A leaf spring pulls a valve's gate back from its seat, and we need the small post by which it holds the gate. Heights count from the gate's inner face.

The post stands in a round seat in the 316L gate, 10 mm across and 1 mm deep. The leaf is 0.8 mm thick, and its far face must be held at 6.2 mm. It has a keyhole: a 13 mm entry, a slot 5.3 mm wide, and a 7.2 mm hole at the middle where the post ends up. The gate is hooked on by sliding it 9 mm with the leaf lifted, and must not slide back by itself. Another plate faces the gate at 8.2 mm.

The leaf pulls outward with an estimated 185 N. It also holds the gate edgewise against the closing drive; allow 700 N. A rubber seal is moulded on the gate afterwards. Ultra-high vacuum, 250 °C bake, no trapped gas. Yearly need: 600.

The leaf has to hook on by hand and then stay put, so the post is a headed pin with a step under its head. It is turned from 316L bar and stitch-welded into the gate before the seal is moulded. The gaps between stitches vent the seat, where a screw thread could trap gas.

- **Head:** 9.9 mm across, it passes the 13 mm entry but not the slot. Its underside is at 6.2 mm, where the leaf pulls. At 1.5 mm thick it ends 0.5 mm short of the facing plate.
- **Step:** 7 mm across and 0.5 mm high. The leaf's middle hole drops over it, and the gate cannot slide back until the leaf is lifted.
- **Neck:** 5 mm, for the 5.3 mm slot. The groove is 3 mm wide, so the 0.8 mm leaf has room to lift over the step.

The edgewise load acts about 2.75 mm above the foot of the neck: 700 x 2.75/12.3 mm³ = 157 MPa, and the leaf's pull adds 9. A 4 mm neck would see 306 MPa and bend.

The part in CadQuery (millimetres):

```python
"""Gate stud."""

import cadquery as cq

STUD_D, STUD_H, STUD_NECK, STUD_STEP, STEP_H, STUD_GROOVE, STUD_HEAD, STUD_SEAT = 10, 7.7, 5, 7, 0.5, 3, 1.5, 1

stud = (
    cq.Workplane("XY", origin=(0, 0, -STUD_SEAT))
    .circle(STUD_D / 2 - 0.05)
    .extrude(STUD_SEAT + STUD_H - STUD_HEAD - STUD_GROOVE)
    .faces(">Z").workplane()
    .circle(STUD_NECK / 2)
    .extrude(STUD_GROOVE - STEP_H)
    .faces(">Z").workplane()
    .circle(STUD_STEP / 2)
    .extrude(STEP_H)  # the leaf drops over this step, and can't slide back along its keyhole
    .faces(">Z").workplane()
    .circle(STUD_D / 2 - 0.05)
    .extrude(STUD_HEAD)
)

result = stud
```
